Please draw the seal for a side cover on a robot's shoulder; each arm has two, so 600 a year. The cover's outline is a slot shape, 166 mm wide, with its two end centres 53 mm apart. Its underside has a lip 2 mm wide round the edge, and inside that lip it is 1.6 mm deep. The opening in the casting below starts 13 mm in from the outline.

From the upper end centre, M4 screws stand at (0, 76.5), (±66.3, 38.3), (±76.5, −40) and (±49.2, −111.6). The lip comes down on the casting and takes the screw force. Dust and splashes stay out, grease vapour stays in, and the cover is opened for service.

With the lip as a hard stop, the squeeze depends only on sheet thickness: 2 mm nitrile in a 1.6 mm space is pressed by a fifth, however hard the screws are drawn. Nitrile also stands the grease.

The band runs from the edge of the opening to 0.2 mm inside the lip, 10.8 mm wide. The screws sit toward its outer edge. A closed 4.5 mm hole would leave only 2 mm of rubber outside it, a strip that tears when the seal is handled. So I let each hole run out to the edge as an open slot. The seal loses nothing, because 4.25 mm of unbroken rubber remains between screw and opening.

Everything is a flat outline, which a steel-rule die cuts in one stroke.

CAD program (OpenSCAD, mm):

```openscad
// Shoulder gasket.

$fn = 360;

CLEARANCE = 4.5;  // M4
SHOULDER_R = 83;
SHOULDER_SPAN = 53;
GASKET_T = 2;
GASKET_LIP = 2;

eps = 0.01;

function pairs(spots) = [for (p = spots, side = [-1, 1]) [side * p.x, p.y]];

function polar(r, angle, y = 0) = [r * cos(angle), y + r * sin(angle)];

SHOULDER_SCREW_R = 76.5;

// The cover's spine runs along y from start to end, with the rim face on z = 0.
start = -SHOULDER_SPAN;
end = 0;
land = 13;
notch = 10;
screws = concat([[0, SHOULDER_SCREW_R]], pairs([
    polar(SHOULDER_SCREW_R, 30),
    [SHOULDER_SCREW_R, -40],
    polar(SHOULDER_SCREW_R, -50, -SHOULDER_SPAN)
]));

module cover_outline(inset = 0) {
    hull()
        for (y = [start, end])
            translate([0, y])
                circle(r = SHOULDER_R - inset);
}

// The direction in which a screw's notch runs out through the rim.
function notch_way(spot) =
    let (v = [spot.x, spot.y - min(max(spot.y, start), end)])
    v / norm(v);

module screw_notch(spot) {
    hull()
        for (d = [0, notch])
            translate(spot + d * notch_way(spot))
                circle(d = CLEARANCE);
}

linear_extrude(height = GASKET_T)
    difference() {
        cover_outline(GASKET_LIP + 0.2);
        cover_outline(land);
        for (spot = screws)
            screw_notch(spot);
    }
```
